A toy robot's forearm is closed from two halves, and this is the outer one, wanted 200,000 times a year for left and right arms alike. From the elbow's centre, x runs outward, z up the hanging arm, and the halves meet at x = 0. The elbow link is 9 mm thick along x, reaches 5.2 mm below the centre and has a 5.8 mm hole; the forearm turns on it from straight to 90°. An O-ring of 5.5 × 1.5 mm in a 7.9 mm seat in the link gives friction. At z −29 the fist's 9 mm neck enters, with a 13 mm flange inside. Screws of 2.6 mm come from the inner half, at z 0 (12 mm long, head seated at x −7) and at z −17.5 (8 mm long, head at x −3.6). A child's 20 N on the fist acts 41.5 mm from the elbow.

I put the elbow's pivot on this half: a 5.5 mm pin that crosses the link and seats 1.2 mm deep in the other cheek. Both cheeks then carry the load. The long screw pulls the pin home against its seat without clamping the link, so only the O-ring sets the friction. With 5.5 mm inside 7.9 mm, its 1.5 mm cord is squeezed to 1.2. The pin's root is coned, where it would otherwise crack first.

The floor under the link, 2.6 mm thick, stops it at both ends. The push makes 0.83 N m, so the link's edge bears there with 0.83 / 0.0052 = 160 N, shared with the other half.

The body swells from a ball of 9 mm radius to a radius of 13.5 mm at the facet round the wrist. A flat pad with a raised plaque marks the outside. Everything is symmetrical front to back, so one mould serves both arms. It is injection moulded in white ABS, and the fist hides the gate beside the wrist. The walls are 1.9 mm. Left solid, the cheek would be 4.6 mm thick at the pin and 5.6 mm at its foot, and the pad 4.3 mm at its upper end, which would show as sink marks outside and cool slowly. So the pad is cored from the room behind it, and the cheek from the link's side round the pin's root, to leave 1.9 mm of wall, 2.4 mm with the plaque and 1.5 mm in the pad's sides. Six ribs, 1 mm thick, carry the pin's load from its root to the cheek's rim and the floor. Both screw holes are as deep as the coring allows: they end 2.4 mm under the plaque's face and 2.1 mm under the cheek's skin. The ring round the pin's hole, 2.7 mm thick, and the floor stay thicker for strength, and may still show faintly outside.

The part in CadQuery (millimetres):

```python
"""Forearm outer."""

from math import atan2, cos, radians, sin, tan
import cadquery as cq

WALL = 1.9
RIB_DRAFT = 0.6
GAP = 0.15  # between mouldings that fit or run
ROOT_INSET = 0.5  # ribs and bosses are rooted this far under the skin
PILOT_D = 2.05
BOSS_D = 5.5
LINK_T = 9
LINK_HALF = 5.2
FOREARM_L, FORK_R, FOREARM_R, FOREARM_SCREW_Z = 29, 9, 13.8, -17.5
FORK_FLOOR = 2.6  # it is both stops of the elbow
CHEEK_X, PIVOT_NEST, PIVOT_ROOT = LINK_T / 2 + 0.1, 1.2, 0.8
CHEEK_RIB = (16, 1)  # length across the pivot, thickness
FOREARM_PAD, PLAQUE = (14, -19, 11, 13), (6.5, 9, 0.5)  # its face, its middle, width, length; the plaque on it
CUFF, CUFF_BLEND = 2.2, 1  # the facet round the forearm's end
WRIST_D, WRIST_WALL = 9, 2


def slope(angle):
    return tan(radians(angle))


def round_boss(x, z, d, length, draft=RIB_DRAFT):
    """A boss or a cored hole along +X, d across where it starts; it widens by the draft."""
    cone = cq.Solid.makeCone(d / 2, d / 2 + length * slope(draft), length, cq.Vector(x, 0, z), cq.Vector(1, 0, 0))
    return cq.Workplane(obj=cone)


def square_boss(x, z, w, h, length, draft=RIB_DRAFT):
    """A rib or a cored pocket along +X, w by h where it starts; it widens by the draft."""
    grow = 2 * length * slope(draft)
    return (
        cq.Workplane("YZ", origin=(x, 0, z))
        .rect(w, h)
        .workplane(offset=length)
        .rect(w + grow, h + grow)
        .loft(ruled=True)
    )


def rounded_rect(w, h, r):
    return cq.Sketch().rect(w, h).vertices().fillet(r)


def forearm_skin(wall=0):
    """About the elbow: a ball, then a cone that swells toward the wrist."""
    end, radius = -FOREARM_L + wall * WRIST_WALL / WALL, FOREARM_R - wall
    ball, ball_end = FORK_R - wall, radians(12)
    start = cq.Vector(ball * cos(ball_end), ball * sin(ball_end), 0)
    corner, bottom = cq.Vector(radius, end + 0.5, 0), cq.Vector(0, end - 0.25, 0)

    # The flank is an arc, tangent to the ball
    chord = corner - start
    lean = atan2(chord.x, -chord.y)
    bend = ball_end - lean
    flank_r = chord.Length / (2 * sin(bend))

    def on_flank(distance):
        """The point of the flank this far before its corner."""
        angle = lean - bend + distance / (2 * flank_r)
        return corner - cq.Vector(sin(angle), -cos(angle), 0) * distance

    cuff = CUFF - 0.6 * wall
    inward = (bottom - corner).normalized()
    upper, lower = on_flank(cuff), corner + inward * cuff

    profile = (
        cq.Workplane("XZ")
        .moveTo(0, ball)
        .threePointArc((ball * cos(radians(51)), ball * sin(radians(51))), (start.x, start.y))
    )
    if wall:
        profile = profile.tangentArcPoint(upper.toTuple(), relative=False).lineTo(lower.x, lower.y)
    else:
        facet = (lower - upper).normalized()
        setback = CUFF_BLEND * tan(facet.getAngle(inward) / 2)
        facet_end = lower - facet * setback
        profile = (
            profile.tangentArcPoint(on_flank(cuff + setback).toTuple(), relative=False)
            .tangentArcPoint((upper + facet * setback).toTuple(), relative=False)
            .lineTo(facet_end.x, facet_end.y)
            .tangentArcPoint((lower + inward * setback).toTuple(), relative=False)
        )
    return profile.lineTo(bottom.x, bottom.y).close().revolve(360, (0, 0, 0), (0, 1, 0))


def forearm_pad(wall=0):
    """The flat pad outside; with a wall, the core behind it. Its sides are thinner, to leave steel round the screw's boss."""
    face, middle, width, length = FOREARM_PAD
    w, h, r = width - 1.25 * wall, length - 1.25 * wall, 2 - 0.625 * wall
    depth = 5
    grow = depth * slope(10)
    return (
        cq.Workplane("YZ", origin=(face - wall, 0, middle))
        .placeSketch(
            rounded_rect(w, h, r),
            rounded_rect(w + 2 * grow, h + 2 * grow, r + grow).moved(cq.Location(cq.Vector(0, 0, -depth))),
        )
        .loft(ruled=True)
    )


def forearm_openings():
    """The fork for the link, and the wrist's hole."""
    fork = square_boss(-1, 20 - LINK_HALF - 0.04, 40, 40, CHEEK_X + 1, -RIB_DRAFT)
    wrist = cq.Workplane("XY", origin=(0, 0, -FOREARM_L)).circle(WRIST_D / 2 + GAP).extrude(3, both=True)
    return fork.union(wrist)


# The floor under the link; over it the outer cheek is cored
room = (
    forearm_skin(WALL)
    .union(forearm_pad(WALL))
    .cut(square_boss(-1, FORK_FLOOR / 2 - LINK_HALF - FORK_FLOOR, 40, FORK_FLOOR, 20))
)

fittings = round_boss(-2, FOREARM_SCREW_Z, BOSS_D, 20).cut(round_boss(-2, FOREARM_SCREW_Z, PILOT_D, 20, -0.5))
# In the cored cheek, the pivot's root and the ribs round it; the fork trims them level with the rim
fittings = fittings.union(round_boss(CHEEK_X - 1, 0, BOSS_D + 2 * PIVOT_ROOT + 0.1, FORK_R))
for angle in (0, 120, 240):
    rib = square_boss(CHEEK_X - 1, 0, *CHEEK_RIB, FORK_R)
    fittings = fittings.union(rib.rotate((0, 0, 0), (1, 0, 0), angle))

face, middle = FOREARM_PAD[:2]
plaque = (
    cq.Workplane("YZ", origin=(face, 0, middle))
    .placeSketch(rounded_rect(*PLAQUE[:2], 1.2))
    .extrude(PLAQUE[2], taper=10)
)
outer_side = cq.Workplane("XY").box(40, 40, 80, centered=(False, True, True))
half = (
    forearm_skin()
    .union(forearm_pad())
    .union(plaque)
    .cut(room)
    .intersect(outer_side)
    .union(fittings.intersect(forearm_skin(ROOT_INSET).union(forearm_pad(ROOT_INSET))))
    .cut(forearm_openings())
)

# The elbow's pivot seats in the other cheek, so that both cheeks carry it and its screw leaves the link free
tip = -CHEEK_X - PIVOT_NEST
pivot = (
    cq.Workplane("XY")
    .polyline([
        (tip, 0), (tip, BOSS_D / 2 - 0.3), (tip + 0.3, BOSS_D / 2), (CHEEK_X - PIVOT_ROOT, BOSS_D / 2 + 0.09),
        (CHEEK_X, BOSS_D / 2 + PIVOT_ROOT), (CHEEK_X, 0),
    ])
    .close()
    .revolve(360, (0, 0, 0), (1, 0, 0))
)
half = half.union(pivot).cut(round_boss(tip, 0, PILOT_D, FORK_R - WALL - tip, -0.5))

result = half
```
